- One of two outer links that carry the wearer's weight past a prosthetic knee. Left and right should be the same piece, turned end for end.
- Datum: the line between its two pivots, 86 mm apart.
- One end holds a steel shaft that must not turn: seat 12.53 mm, head 16.5 mm with a flat 6.8 mm from its axis.
- The other end slides on the tip of a 12 mm shaft. A 17 mm notched screw keeps it on; an M4 cap screw, 11 mm from the axis, must lock that screw.
- A 22 mm bearing cap, 22 mm behind the line and 32.5 mm from the lower pivot, must stay free for a hook.
- Load: 5.1 kN push at proof, 8.4 kN pull once in test.
- Overall width of the knee 72 mm, with inner faces 46 mm apart.
- Sweat; 800 a year, light.

Strength at low weight points to 7075-T6, milled from plate and anodised. The link is 24 mm wide and 6 mm thick.

A straight link would cover the bearing cap's edge by 1 mm. This one bows forward on a radius of 120 mm, which leaves 6.3 mm for the hook. The bow costs bending: its middle lies 8 mm off the pivot line, so 8.4 kN gives 58 MPa of pull and 116 MPa of bending. The sum of 174 MPa is well below yield, about 460.

The fixed end has a 12.5 mm eye, 0.03 mm tight on the shaft, and a recess 1 mm deep whose flat keys the shaft's head. The other eye is 12 H7, so the link comes off by hand. The M4 thread sits beside it. The bow is symmetrical about the middle, so the piece serves both sides.

The model, in FreeCAD:

```python
"""Side link."""

import math
import FreeCAD as App
import Part
from FreeCAD import Vector

SIDE_LINK_LENGTH = 86
LEAD_IN, SMALL_LEAD_IN = 0.4, 0.3
CAP_HEAD = {4: 7, 6: 10}
FRONT_BORE = 12
LINK_WIDTH, LINK_THICK, LINK_BOW_R, LINK_EDGE_R = 24, 6, 120, 1.5
KEY_EYE = 12.5
SCREW_EYE = FRONT_BORE
SHAFT_HEAD_D = 16.5
SHAFT_HEAD_SUNK = 1
SHAFT_FLAT, SHAFT_FLAT_ANGLE, KEY_PLAY, KEY_CORNER_R = 6.8, 10, 0.06, 1.6
LOCK_SCREW = 4
LOCK_SUNK = 0.5
LOCK_RADIUS = 11
LOCK_ANGLE = 48
LOCK_SEAT_PLAY = 0.2
Z_AXIS = Vector(0, 0, 1)
LOCK_AT = Vector(0, -SIDE_LINK_LENGTH / 2, 0) + App.Rotation(Z_AXIS, LOCK_ANGLE).multVec(Vector(0, LOCK_RADIUS, 0))


def through_bore(d, length, lead_in=LEAD_IN):
    """A bore centred on z = 0 with a lead-in at both mouths."""
    r, end = d / 2, length / 2
    bore = Part.makeCylinder(r, length, Vector(0, 0, -end))
    lower = Part.makeCone(r + lead_in, r, lead_in, Vector(0, 0, -end))
    upper = Part.makeCone(r, r + lead_in, lead_in, Vector(0, 0, end - lead_in))
    return bore.multiFuse([lower, upper])


def side_link_outline():
    half = SIDE_LINK_LENGTH / 2
    bow = Vector(math.sqrt(LINK_BOW_R**2 - half**2), 0, 0)
    end = LINK_WIDTH / 2
    top, bottom = Vector(0, half, 0), Vector(0, -half, 0)
    # The end arcs meet the bow arcs on the lines from the eyes to the bow's centre
    to_top = (top - bow) * (1 / LINK_BOW_R)
    to_bottom = (bottom - bow) * (1 / LINK_BOW_R)
    top_in, top_out = top - to_top * end, top + to_top * end
    bottom_in, bottom_out = bottom - to_bottom * end, bottom + to_bottom * end
    top_tip = top + Vector(-to_top.y, to_top.x, 0) * -end
    bottom_tip = bottom + Vector(-to_bottom.y, to_bottom.x, 0) * end
    arcs = [
        Part.Arc(top_in, top_tip, top_out),
        Part.Arc(top_out, bow - Vector(LINK_BOW_R + end, 0, 0), bottom_out),
        Part.Arc(bottom_out, bottom_tip, bottom_in),
        Part.Arc(bottom_in, bow - Vector(LINK_BOW_R - end, 0, 0), top_in),
    ]
    return Part.Face(Part.Wire([arc.toShape() for arc in arcs]))


def key_outline(play):
    """The recess for the shaft's head with its flat."""
    r = SHAFT_HEAD_D / 2 + 2 * play
    flat = -SHAFT_FLAT - play / 2
    corner_y = flat + KEY_CORNER_R
    corner_x = math.sqrt((r - KEY_CORNER_R) ** 2 - corner_y**2)
    corner = Vector(corner_x, corner_y, 0)
    outward = corner * (1 / corner.Length)
    on_flat = Vector(corner_x, flat, 0)
    middle = corner + (outward + Vector(0, -1, 0)).normalize() * KEY_CORNER_R
    on_round = outward * r

    def opposite(p):
        return Vector(-p.x, p.y, 0)

    edges = [
        Part.LineSegment(opposite(on_flat), on_flat),
        Part.Arc(on_flat, middle, on_round),
        Part.Arc(on_round, Vector(0, r, 0), opposite(on_round)),
        Part.Arc(opposite(on_round), opposite(middle), opposite(on_flat)),
    ]
    return Part.Face(Part.Wire([edge.toShape() for edge in edges]))


KEY_PLACE = App.Placement(
    Vector(0, SIDE_LINK_LENGTH / 2, LINK_THICK - SHAFT_HEAD_SUNK), App.Rotation(Z_AXIS, -SHAFT_FLAT_ANGLE)
)
LOCK_PLACE = Vector(LOCK_AT.x, LOCK_AT.y, LINK_THICK - LOCK_SUNK)

link = side_link_outline().extrude(Vector(0, 0, LINK_THICK))
link = link.makeFillet(LINK_EDGE_R, [e for e in link.Edges if e.CenterOfMass.z > LINK_THICK - 0.001])
link = link.makeChamfer(LEAD_IN, [e for e in link.Edges if e.CenterOfMass.z < 0.001])

screw_eye = through_bore(SCREW_EYE, LINK_THICK, SMALL_LEAD_IN)
link = link.cut(screw_eye.translated(Vector(0, -SIDE_LINK_LENGTH / 2, LINK_THICK / 2)))

# The recess clocks one shaft in this link; the other shaft has its head in the other link
recess = key_outline(KEY_PLAY).extrude(Vector(0, 0, SHAFT_HEAD_SUNK))
link = link.cut(recess.transformed(KEY_PLACE.toMatrix()))

key_at = KEY_PLACE.Base
link = link.cut(Part.makeCylinder(KEY_EYE / 2, 3 * LINK_THICK, Vector(key_at.x, key_at.y, -LINK_THICK)))
link = link.cut(
    Part.makeCone(KEY_EYE / 2, KEY_EYE / 2 + SMALL_LEAD_IN, SMALL_LEAD_IN, key_at - Vector(0, 0, SMALL_LEAD_IN))
)

link = link.cut(Part.makeCylinder(CAP_HEAD[LOCK_SCREW] / 2 + LOCK_SEAT_PLAY, LINK_THICK, LOCK_PLACE))
link = link.cut(Part.makeCylinder(LOCK_SCREW / 2, 3 * LINK_THICK, Vector(LOCK_AT.x, LOCK_AT.y, -LINK_THICK)))

result = link.removeSplitter()
Part.show(result)
```
